This is the frame inside a robot's head, 2,000 a year. Datum: centre of the upper face of the tube that it sits on, nose toward -y. The tube lies across the robot and is 60 mm wide.

Four M4 screws come up through the tube at (±95, ±20). A circuit board stands 8 above the datum on M3 standoffs at (±60, -24) and (±60, 52), and its screen cable passes down near (-40, -70).

Front and rear panels lean 12 degrees, tops inward. Their outer faces pass through y ±141 at 27 below the datum; count along them from there. Fixing posts end 14 behind the face: 3.5 mm screws at ±100 across, 14 up and 32 down. A touchscreen, also 14 deep, has M3 threads at ±60, same heights, and its plug in the middle of its back, 10 down. A 22 mm stop button, 10 down in the middle of the rear panel, needs 40 mm of room; the panel's collar round it, 42 mm inside and 46 outside, ends level with the posts.

The head's plastic underside takes M4 screws from below at (±85, ±120), 82 below the datum. Loads: 100 N on the button, or down on a panel.

Two leaning faces, a top and two feet follow one another like a folded strip, so that is what this is: 2 mm aluminium, laser-cut and bent. It sits high on the robot, where light metal helps.

The strip is 224 mm wide. Its flanges lie 14 mm behind the panels, so posts and screen bear on them directly. Both have a 40 mm hole, for the button at the rear and the screen's plug at the front. The feet turn inward under the flanges and take the underside's screws.

The top overhangs the tube by about 90 mm each way. Flat, it would droop 2.3 mm under 100 N, so lips 18 mm high and 190 long are turned up along both sides. Pressing the button bends the rear flange at about 26 MPa.

Two millimetres are too thin for M4 threads. Holes of 5.4 mm take self-clinching nuts, and 4.2 mm holes the standoffs. A 26 mm hole takes the cable's grommet.

The part in build123d (millimetres):

```python
"""Head bridge. The origin lies on the floor under the robot's middle, 1214 below the upper face of the tube."""

import math
from build123d import *

FACE_Y, FACE_Z, FACE_LEAN = 141, 1187, 12
SHEET_T = 2
CLEAR = {3: 3.4, 4: 4.5, 5: 5.5, 6: 6.6}
CLINCH_HOLE, STANDOFF_HOLE = 5.4, 4.2  # M4 nut, M3 standoff
UPRIGHT_SLOT = 20
BRIDGE_Z = 1214
CROSSBAR_SCREWS = [(x, y) for x in (-95, 95) for y in (-UPRIGHT_SLOT, UPRIGHT_SLOT)]
BRIDGE_W, BRIDGE_FOOT_Z, BRIDGE_FOOT_Y = 224, 1132, 108
BRIDGE_LIP, BRIDGE_LIP_L = 18, 190  # turned up along both sides
SCREEN = (165, 100, 14)  # 7-inch
SCREEN_SCREWS = [(u, v) for u in (-60, 60) for v in (-32, 14)]
FACE_SCREWS = [(u, v) for u in (-100, 100) for v in (-32, 14)]
STOP_V = -10
CHIN_SCREWS = [(x, y) for x in (-85, 85) for y in (-120, 120)]
HEAD_BOARD_Y = 14
HEAD_SCREWS = [(x, y) for x in (-60, 60) for y in (-38, 38)]
SCREEN_WAY, SHEET_WAY_D = (-40, -70), 26  # for a grommet in 2 mm sheet
SIDES = (-1, 1)


def tan(degrees):
    return math.tan(math.radians(degrees))


FACE_PLANE = Plane(origin=(0, -FACE_Y, FACE_Z), x_dir=(1, 0, 0), z_dir=(0, -1, tan(FACE_LEAN)))
REAR_PLANE = Plane(origin=(0, FACE_Y, FACE_Z), x_dir=(-1, 0, 0), z_dir=(0, 1, tan(FACE_LEAN)))


def bore(mouth, way, d, depth):
    return Solid.make_cylinder(d / 2, depth, Plane(origin=mouth, z_dir=way))


def holes(plane, spots, d, depth):
    """Holes in the piece that is being built, to this depth on both sides of the plane."""
    add([bore(plane.from_local_coords((*spot, -depth)), plane.z_dir, d, 2 * depth) for spot in spots], mode=Mode.SUBTRACT)


def bent(plane, corners, thick, width):
    """A strip whose middle runs through these corners, bent with an inside radius of one thickness."""
    with BuildPart() as strip:
        with BuildSketch(plane):
            with BuildLine():
                FilletPolyline(*corners, radius=1.5 * thick)
            trace(line_width=thick)
        extrude(amount=width / 2, both=True)
    return strip.part


def shifted(spots, x=0.0, y=0.0):
    return [(u + x, v + y) for u, v in spots]


half = SHEET_T / 2
behind = FACE_Y - (SCREEN[2] + half) / math.cos(math.radians(FACE_LEAN))
front = [(-BRIDGE_FOOT_Y, BRIDGE_FOOT_Z + half)] + [((z - FACE_Z) * tan(FACE_LEAN) - behind, z) for z in (BRIDGE_FOOT_Z + half, BRIDGE_Z + half)]
top = Plane.XY.offset(BRIDGE_Z)
with BuildPart() as bridge:
    add(bent(Plane.YZ, front + [(-y, z) for y, z in front[::-1]], SHEET_T, BRIDGE_W))
    for side in SIDES:
        lip = side * (BRIDGE_W / 2 + 1.5 * SHEET_T)
        add(bent(Plane.XZ, [(side * (BRIDGE_W / 2 - 10), BRIDGE_Z + half), (lip, BRIDGE_Z + half), (lip, BRIDGE_Z + BRIDGE_LIP)], SHEET_T, BRIDGE_LIP_L))
    holes(top, CROSSBAR_SCREWS, CLINCH_HOLE, SHEET_T)
    holes(top, shifted(HEAD_SCREWS, y=HEAD_BOARD_Y), STANDOFF_HOLE, SHEET_T)
    holes(top, [SCREEN_WAY], SHEET_WAY_D, SHEET_T)  # for the screen's lead
    holes(Plane.XY.offset(BRIDGE_FOOT_Z), CHIN_SCREWS, CLINCH_HOLE, SHEET_T)
    holes(FACE_PLANE.offset(-SCREEN[2]), SCREEN_SCREWS, CLEAR[3], SHEET_T + 1)
    for plane in (FACE_PLANE, REAR_PLANE):
        holes(plane.offset(-SCREEN[2]), FACE_SCREWS, 4, SHEET_T + 1)
        holes(plane.offset(-SCREEN[2]), [(0, STOP_V)], 40, SHEET_T + 1)

result = bridge.part
```
